Please design the short arm that carries the van's cargo box beside the frame. Eight go on each van, 16,000 a year.

Measure outward from the frame rail's outer face. The rail is 100 mm high, and the arm's top must be level with the rail's. A cross member, 50 mm square, meets the rail's other side on the same line. At 45 mm out, an upright M10 bolt holds the box. It runs in a steel sleeve of 20 mm outside diameter, which passes right through the arm and takes the bolt's clamping force. At 277 mm out stands the inner face of a 40 mm square sill, which carries the side covers. The sill's middle is 25 mm below the rail's top, and it starts 5 mm in from the arm's side toward the axle. A sheet-steel wheel house is attached along the side toward the axle.

The box can press down with 6.7 kN at the bolt in a bump with the frame twisted. A person standing on the sill adds 1 kN at the end. Road spray reaches it all.

The arm is a short cantilever with one bolt near its root. I saw it from 50 x 50 x 3 mm S355 box section, the same size as the cross member behind the rail, so the load runs straight on through the frame. The tube is 274 mm long with square ends, and the inner one butts against the rail. The outer one would hardly meet the sill if it were left open: the arm's bore is 44 mm high and the sill 40 mm, so the top and bottom walls would miss it by 2 mm each, and only the side wall away from the axle would touch it. So a 50 x 50 x 3 mm plate, welded all round, closes that end and makes the arm 277 mm long, and the sill is welded to the plate. The plate's corners are rounded to 4.5 mm like the tube's and its weld to the tube is ground flush, or they would hold the wheel house off the arm.

At the rail the moment is 6.7 kN x 45 mm + 1 kN x 277 mm = 580 Nm. The section modulus is about 8,000 mm³, so the stress is about 72 MPa.

A 20 mm hole through both walls, drilled in a jig 45 mm from the rail, takes the sleeve. Without the sleeve the bolt would squeeze the 3 mm walls together. Past the hole only the person's load is left, about 44 MPa in the weakened section. The arm is welded, then dip-coated with the frame. The dip can't reach the inside of the closed arm, so the welds at the rail, the sleeve and the plate run all round and keep the spray out too.

CAD program (build123d, mm):

```python
"""Outrigger, about its own middle: x runs outward from the rail, z up. RAIL_X, MOUNT_X and SILL_X count from the van's middle."""

import math
from build123d import *

def sin(degrees):
    return math.sin(math.radians(degrees))


def tan(degrees):
    return math.tan(math.radians(degrees))


RAIL = (50, 100, 3, 4.5)
CROSS = (50, 50, 3, 4.5)
RAIL_X = 275
RAIL_OUT = RAIL_X + RAIL[0] / 2
SILL_X = 577
SLEEVE_D = 20
SCREW_LAND = 9
MOUNT_X = 345
ADD = Mode.ADD
CUT = Mode.SUBTRACT


def joined(runs):
    """A face inside a chain of points, three-point arcs and longer runs, which are splines."""
    edges = [Edge.make_three_point_arc(*run) if len(run) == 3 else Edge.make_spline(run) for run in runs if len(run) > 2]
    for run, following in zip(runs, runs[1:] + runs[:1]):
        if (following[0] - run[-1]).length > 1e-6:
            edges.append(Edge.make_line(run[-1], following[0]))
    face = Face(Wire(edges))
    return face if face.normal_at().Z > 0 else -face


def outline(*corners):
    """A polygon; a third number rounds that corner."""
    points, runs = [Vector(c[0], c[1]) for c in corners], []
    for k, (corner, p) in enumerate(zip(corners, points)):
        if len(corner) == 2 or not corner[2]:
            runs.append([p])
            continue
        back, on = (points[k - 1] - p).normalized(), (points[(k + 1) % len(points)] - p).normalized()
        half = back.get_angle(on) / 2
        leg = corner[2] / tan(half)
        runs.append([p + back * leg, p + (back + on).normalized() * corner[2] * (1 / sin(half) - 1), p + on * leg])
    return joined(runs)


def oblong(x0, x1, y0, y1, r=0):
    return outline((x0, y0, r), (x1, y0, r), (x1, y1, r), (x0, y1, r))


def pad(width, height, r=0, at=(0, 0)):
    return oblong(at[0] - width / 2, at[0] + width / 2, at[1] - height / 2, at[1] + height / 2, r)


def prism(sketch, start, end, mode=ADD, plane=Plane.XY, taper=0):
    """Extrudes a sketch between two heights over a plane; with taper it narrows toward the end."""
    face = plane.offset(start) * sketch
    way = plane.z_dir * (end - start)
    if taper:
        add(Solid.extrude_taper(face if face.normal_at().dot(way) > 0 else -face, way, taper), mode=mode)
    else:
        add(Solid.extrude(face, way), mode=mode)


def rounds(diameter, places, start, end, mode=ADD, plane=Plane.XY):
    """Round bosses at several places of a plane."""
    add([Solid.make_cylinder(diameter / 2, abs(end - start), Plane(plane.from_local_coords((*p, min(start, end))), plane.x_dir, plane.z_dir)) for p in places], mode=mode)


def holes(diameter, places, start, end, plane=Plane.XY):
    rounds(diameter, places, start, end, CUT, plane)


def tube_section(width, height, wall, r, land=0):
    """land: 1 or -1 thickens the upper or lower wall to take threads."""
    more = land * (SCREW_LAND - wall)
    return Face(pad(width, height, r).outer_wire(), [pad(width - 2 * wall, height - 2 * wall - abs(more), max(r - wall, 0), (0, -more / 2)).outer_wire()])


def box_tube(section, length, *drillings):
    """A length of box section along x, about its middle; each drilling is diameter, places, from, to and plane."""
    with BuildPart() as piece:
        prism(tube_section(*section), -length / 2, length / 2, plane=Plane.YZ)
        for drilling in drillings:
            holes(*drilling)
    return piece.part


OUTRIGGER_L = SILL_X - RAIL_OUT  # with the end plate
END_PLATE_T = 3

with BuildPart() as outrigger:
    add(box_tube(CROSS, OUTRIGGER_L, (SLEEVE_D, [(MOUNT_X - RAIL_OUT - OUTRIGGER_L / 2, 0)], -CROSS[1], CROSS[1])))
    prism(pad(*CROSS[:2], CROSS[3]), OUTRIGGER_L / 2 - END_PLATE_T, OUTRIGGER_L / 2, plane=Plane.YZ)  # the end plate, which the sill is welded to; its own weld is ground flush

result = outrigger.part
```
